Please design the turning element of a damper's oil valve. It sits in a hardened sleeve with a 7.000 mm bore that closes by up to 0.0055 mm at 280 bar.

From the sleeve's foot, pairs of opposite ports lie at 6.0 (Ø2.5, extension) and 13.5 (Ø1.8, flexion). Flexion oil leaves downward through the open foot, and extension oil enters there. The ground bore ends at 17.3. A thrust washer, 3.2 × 6, has its underside at 18.0; above it come an O-ring for a 3 mm stem and a Ø3.1 hole. A coupling with a Ø3.02 bore starts at 20.9, with an M2 set screw at 22.9 that stands square to the ports at 0°. Seen from the motor, the rotor turns counter-clockwise from there. The motor's shaft ends at 27.6.

Over 118° of turn it must do this. At 0°, both ways are slightly open. Near 28°, flexion is shut. From 40°, flexion opens gradually. At 118°, both are free. The drive has 0.04 N m. We make 300 dampers a year.

With 0.04 N m to turn it, the rotor can't afford any oil force. It is hollow: a Ø3.3 bore joins the ports to the open foot, and a Ø2 bore with a Ø1 cross vent brings the same pressure above the body. Only the 2.98 mm stem is left to take thrust. Ports and grooves are doubled on opposite sides, so side loads cancel.

The body is Ø6.993. That play of 0.007 mm leaks little and still exceeds the 0.0055 by which the sleeve closes. For such a fit I take stainless 420, turned, hardened, ground and lapped to its own sleeve.

The flexion grooves are vees 0.5 mm deep that fade out 63.5° either side of a Ø1.8 hole. The sleeve's port covers another 15°, so flow starts at 118 − 63.5 − 15 = 39.5°. The extension grooves are 2.5 mm wide and 1.2 deep, for freer flow. A flat on the stem takes the set screw.

The part in build123d (millimetres):

```python
"""Valve rotor. The flexion grooves are narrow vees, the extension grooves as wide as their ports.
z is up along the axis, from 22 mm below the sleeve's foot. The rotor is drawn at 0 degrees, with the sleeve's ports along x."""

import math
from build123d import *

EXTENSION_Z = 28
FLEXION_Z = 35.5
VALVE_TURN = 118
VALVE_BORE = 7
VALVE_PLAY = 0.007
FLEXION_PORT, EXTENSION_PORT = (FLEXION_Z, 1.8, 10.4, VALVE_TURN, 0.5, 63.5), (EXTENSION_Z, 2.5, 9.2, 86, 1.2, 72)
SLEEVE_ROOF = 40.5
ROTOR_Z, ROTOR_NECK_D, ROTOR_BORES, ROTOR_VENT = (22.2, 38.5), 6, [(3.3, 37), (2, 39.3)], (1, 39.1)  # hollow and vented: only the stem takes thrust
STEM_D, STEM_FLAT_Z, STEM_TOP, THRUST_WASHER = 2.98, 43.4, 48.5, (3.2, 6, 0.5)
MOTOR_FLAT = 1


def rod_along(start, end, d):
    """A cylinder from one point to another."""
    run = Vector(end) - Vector(start)
    return Solid.make_cylinder(d / 2, run.length, Plane(start, z_dir=run))


def bore(start, end, d):
    """Cuts a round hole in the piece being built."""
    add(rod_along(start, end, d), mode=Mode.SUBTRACT)


def turned(profile, axis=Axis.Z):
    """A solid of revolution from (radius, place along the axis) corners; a third number is the radius of the arc that ends there."""
    plane = Plane.XZ if axis == Axis.Z else Plane((0, 0, 0), x_dir=(0, 1, 0), z_dir=(0, 0, -1))
    with BuildPart() as solid:
        with BuildSketch(plane):
            with BuildLine():
                for a, b in zip(profile, [*profile[1:], profile[0]]):
                    RadiusArc(a[:2], b[:2], b[2]) if len(b) > 2 else Line(a[:2], b[:2])
            make_face()
        revolve(axis=axis)
    return solid.part


def flats(af, low, high, count, turn=0):
    """What a mill takes off for flats, here the one under the set screw."""
    return [Rot(0, 0, turn + 360 * k / count) * Solid.make_box(10, 30, high - low, Plane((af / 2, -15, low))) for k in range(count)]


ROTOR_D, ROTOR_SHOULDER = VALVE_BORE - VALVE_PLAY, SLEEVE_ROOF - THRUST_WASHER[2]
ROTOR_OUTSIDE = [(ROTOR_D / 2 - 0.3, ROTOR_Z[0]), (ROTOR_D / 2, ROTOR_Z[0] + 0.3), (ROTOR_D / 2, ROTOR_Z[1]), (ROTOR_NECK_D / 2, ROTOR_Z[1]), (ROTOR_NECK_D / 2, ROTOR_SHOULDER),
                 (STEM_D / 2, ROTOR_SHOULDER), (STEM_D / 2, STEM_TOP - 0.5), (STEM_D / 2 - 0.3, STEM_TOP)]


def metering_groove(port):
    """The root of a groove that runs out to nothing at both ends: how far its centre lies behind the rotor's axis, its radius, and its lower side."""
    z, d, _, _, depth, span = port
    r, root = VALVE_BORE / 2, VALVE_BORE / 2 - depth
    behind = (r**2 - root**2) / (2 * (root - r * math.cos(math.radians(span))))
    return behind, root + behind, z - (depth if port == FLEXION_PORT else d) / 2


with BuildPart() as rotor:
    add(turned([(0, ROTOR_Z[0]), *ROTOR_OUTSIDE, (0, STEM_TOP)]))
    for d, z in ROTOR_BORES:
        bore((0, 0, ROTOR_Z[0]), (0, 0, z), d)
    bore((-ROTOR_D, 0, ROTOR_VENT[1]), (ROTOR_D, 0, ROTOR_VENT[1]), ROTOR_VENT[0])
    for port in (FLEXION_PORT, EXTENSION_PORT):
        (z, d, _, turn, *_), (behind, r, low) = port, metering_groove(port)
        section = [(r, low), (r + d, low), (r + d, low + d)] + [(r, low + d)] * (port == EXTENSION_PORT)
        for side in (0, 180):
            add(Rot(0, 0, side - turn) * Pos(-behind, 0) * turned(section), mode=Mode.SUBTRACT)
        add(Rot(0, 0, -turn) * rod_along((-ROTOR_D, 0, z), (ROTOR_D, 0, z), d), mode=Mode.SUBTRACT)
    add(flats(2 * MOTOR_FLAT, STEM_FLAT_Z, STEM_TOP, 1, -90), mode=Mode.SUBTRACT)

result = rotor.part
```
